This part carries one motor of a four-rotor cargo drone out from the body. Measured from its inner end, a holder grips the first 30 mm and can take a section up to 20 mm wide and 17 mm high. The motor's axis stands at 309 mm, and its turning bell sweeps in to 276 mm. The motor's mount lies flat against the underside, with two M4 screws that enter from below at 240 and 257 mm into a threaded bar. Three motor wires, each 3.4 mm thick, must reach the holder's back, sheltered from the propeller's wash. The rotor lifts 40 N in hover and 79 N at its peak. Low mass matters, since four fly on each craft and 1,600 are needed a year. Our shop doesn't work carbon fibre.

Peak lift acts 309 - 30 = 279 mm beyond the holder and bends the arm with 22 N m. A hollow section meets that with little mass and gives the wires their shelter, so this is a rectangular 6061-T6 tube, 18 × 15 mm with 1.2 mm walls and 3 mm corners.

Its section modulus is about 293 mm³, so the peak stress is 75 MPa, and half that in hover. It weighs about 50 g. A solid 18 × 10 mm bar would be as strong but weigh 133 g and leave the wires outside.

Inside, 15.6 × 12.6 mm takes the three wires side by side, with height left for the threaded bar under them at the tip.

The tube is sawn to 273 mm, which keeps 3 mm from the bell. Its only holes are two of 4.5 mm at the tip, through the lower wall alone. There the bending is at most a quarter of the peak, and the stretch at the holder stays whole.

The model, in build123d:

```python
"""Arm."""

from build123d import *

CLEAR = {2: 2.4, 3: 3.4, 4: 4.5, 5: 5.5}
HANGING = (Align.CENTER, Align.CENTER, Align.MAX)
ARM_W, ARM_H, ARM_WALL, ARM_CORNER = 18, 15, 1.2, 3  # hollow, with the phase wires inside
ARM_FROM, ARM_TO = 121, 394
TIP_SCREWS_R = (361, 378)

with BuildPart() as arm:
    with BuildSketch(Plane.YZ):
        RectangleRounded(ARM_W, ARM_H, ARM_CORNER)
        RectangleRounded(ARM_W - 2 * ARM_WALL, ARM_H - 2 * ARM_WALL, ARM_CORNER - ARM_WALL, mode=Mode.SUBTRACT)
    extrude(amount=ARM_TO - ARM_FROM)
    with Locations(*[(r - ARM_FROM, 0) for r in TIP_SCREWS_R]):
        Cylinder(CLEAR[4] / 2, ARM_H, align=HANGING, mode=Mode.SUBTRACT)

result = arm.part
```
